At each front corner of a load bed, a folded steel cap meets the front end of a side wall's top rail. Design the piece that ties their tops together, yet lets the wall be unbolted and drawn off rearwards. It is welded to the cap.

Take the axis of the vertical M5 screw as datum, with y rearwards. The rail is a 30 x 30 x 2 mm square tube centred on that axis. Its open end is at y = -16, and its top wall has a 5.5 mm hole for the screw. The cap's top flange is 2 mm sheet, 40 mm wide, with its underside level with the inside of the rail's top wall. The rear end of its outer edge lies at y = -41, 2 mm inboard, and the flange runs forward and inboard at 28.6° to the rail. Both its long edges are bent down. Loads are knocks from cargo. We need 120 a year, for left and right corners.

Flange underside and rail top are level inside, so a flat plate can lie against both. I laser cut it from 5 mm S235, which welds to the cap and gives the M5 thread a full diameter of depth. The thread goes right through, so the same piece turned over serves the other side.

The front part follows the flange at its 28.6° angle and overlaps it by about 40 mm for welding. It starts 5 mm in from the outer edge and ends at 30 mm, clear of both bends.

The rear part is 18 mm wide in the tube's 26 mm bore, which leaves 4 mm each side while the wall is slid on. It reaches 26 mm into the rail, 10 mm past the screw. Its tip corners are rounded to 5 mm, so the rail finds its way on.

The model, in CadQuery:

```python
"""Cap tongue."""

import cadquery as cq

DECK_TOP = 872
WALL_TOP = 1043
WALL_X = 651
WALL_HEAD = (-1026, -182)
WALL_RAIL_Y = (WALL_HEAD[0] + 2, WALL_HEAD[1] - 16)
CAP_CORNER = cq.Vector(558, -1283, DECK_TOP)
CAP_HEEL, CAP_PEAK = cq.Vector(662, -1092, DECK_TOP), cq.Vector(565, -1204, WALL_TOP)
CAP_BACK = CAP_PEAK + (CAP_HEEL - CAP_CORNER) * 0.9
TONGUE_SCREW, TONGUE_HALF = (WALL_X, WALL_RAIL_Y[0] + 16), 9  # ties the cap to the wall
LUG_T = 5


def make_cap_tongue():
    """Welded under the cap's top, and screwed into the end of the wall's rail.

    Drawn for the left corner in the vehicle's coordinates: the screw's axis, the brief's datum, stands at x = 651, y = -1008.
    +x is outboard, +y rearward, and z = 0 is the plate's underside.
    """
    ahead = (CAP_PEAK - CAP_BACK).normalized()
    inward, (x, y), end = ahead.cross(cq.Vector(0, 0, 1)), TONGUE_SCREW, WALL_RAIL_Y[0] - 3
    under_cap = [(CAP_BACK + ahead * s + inward * w).toTuple()[:2] for s, w in ((12, 30), (60, 30), (60, 5), (-12, 5))]
    rounded = [(x + TONGUE_HALF, y + 10, 5), (x - TONGUE_HALF, y + 10, 5), (x - TONGUE_HALF, end, 2)]

    part = cq.Workplane("XY").polyline([*under_cap, *[c[:2] for c in rounded]]).close().extrude(LUG_T)
    for cx, cy, radius in rounded:
        part = part.edges("|Z").edges(cq.selectors.NearestToPointSelector((cx, cy, LUG_T / 2))).fillet(radius)
    return part.faces(">Z").workplane(origin=(x, y, LUG_T)).hole(5)


result = make_cap_tongue()
```
